- 60 a year, for the parking brake of a hand-pushed slewing arm.
- The disc stands still on a hub; a spring-applied caliper turns with the arm and clamps it.
- Hub: 106 in diameter, with a centring spigot 59.94 in diameter and 4 high, and eight M10 screws on an 84 circle. An air hose of 16 comes up through its middle.
- Caliper: made for a disc 8 thick. Pads are 30 wide along the radius and 64 long, centred 116 from the axis. The caliper's throat ends 138 from the axis.
- Torque to hold: 1,160 N m. It parks and hardly ever slips, so heat doesn't matter.
- Dusty hall; it may stand clamped for weeks.

A disc that stays clamped for weeks mustn't rust to its pads, so I take stainless 430. Plate of 8 suits the caliper as delivered, and everything else is outline, so the laser cuts the whole part.

The pads' middle reaches 116 + 15 = 131 from the axis. A diameter of 264 covers that and leaves 6 to the throat; only the pads' outer corners stand over, by about 1.

The centre hole is 60.3, an easy fit on the spigot that a laser can hold, and it lets the hose through. Eight holes of 11 take the screws. They don't locate anything: at about 27 kN each, a friction of 0.15 and a radius of 42, the joint holds 8 x 27 x 0.15 x 0.042 = 1.36 kN m, more than the brake can apply.

The part in CadQuery (millimetres):

```python
"""Brake disc."""

import cadquery as cq

BRAKE_CIRCLE = 84
BRAKE_PILOT_D = 60
DISC_D = 264  # the disc's diameter
DISC_T = 8
CLEARANCE = {4: 4.5, 5: 5.5, 6: 6.6, 8: 9, 10: 11, 12: 13.5, 16: 17.5}

result = (
    cq.Workplane("XY")
    .circle(DISC_D / 2)
    .circle((BRAKE_PILOT_D + 0.3) / 2)
    .polarArray(BRAKE_CIRCLE / 2, 0, 360, 8)
    .circle(CLEARANCE[10] / 2)
    .extrude(DISC_T)
)
```
